We need 40 end plates a year for the rear of a slotted aluminium base that stands in dry treatment rooms. Taking the table and the base's centreline as datums, the end face is 240 mm wide and reaches from 8 to 48 mm high, side skirts stand flush with its two sides and run past it, and M4 nuts wait in its slots at 90 mm to either side, at heights of 18 and 38 mm. The plate closes the open ends of the rails, and it also stops two sliding keys, 3 mm high, that a hand may push against it at the top of the face, 110 mm to either side of the centreline. The keys sit under a forearm support, which slides on top of the frame at 48 mm and reaches 3 mm past the end face when they strike.

A flat plate does both jobs, so I print it in PETG on the face that lies against the frame; it needs no tool and no supports. It is 5 mm thick, because each key strikes it 20 mm outside the nearest screws and it has to stay put there.

The width is 239.2 mm, which leaves 0.4 mm to each side skirt. The top edge is flush with the frame at 48 mm, so the slot ends are fully covered, and the lower edge hangs to 2 mm above the table. Four plain 4.5 mm holes match the nuts and leave a little play for squaring the plate up; its top edge must be set no higher than the frame, or the support catches on it before the keys strike. The outer edges have a 0.5 mm chamfer.

The part in build123d (millimetres):

```python
"""Rear cover. It closes the rails' slots, and is the forearm support's end stop."""

from build123d import *

RAIL_W = 20
RAIL_H = 40
CORES = (-RAIL_W / 2, RAIL_W / 2)
CLEAR = {2: 2.2, 3: 3.4, 4: 4.5, 5: 5.5}
BASE_W = 240
FOOT_H = 8
RAIL_Z = FOOT_H + RAIL_H / 2
TOP = FOOT_H + RAIL_H
SKIRT_Z = 2
REAR_T = 5
END_SCREW_Y = 90
Y = Vector(0, 1, 0)
Z = Vector(0, 0, 1)


def at(origin, z_dir=Z, x_dir=None):
    """A place whose z axis points along z_dir."""
    return Plane(origin, x_dir=x_dir, z_dir=z_dir).location


END_SCREWS = [(s * END_SCREW_Y, RAIL_Z + c) for c in CORES for s in (-1, 1)]

with BuildPart() as part:
    with Locations((0, 0, SKIRT_Z)):
        Box(BASE_W - 0.8, REAR_T, TOP - SKIRT_Z, align=(Align.CENTER, Align.MAX, Align.MIN))
    chamfer(part.faces().sort_by(Axis.Y)[0].edges(), 0.5)
    with Locations(*[at((x, 0, z), Y) for x, z in END_SCREWS]):
        Hole(CLEAR[4] / 2)

result = part.part
```
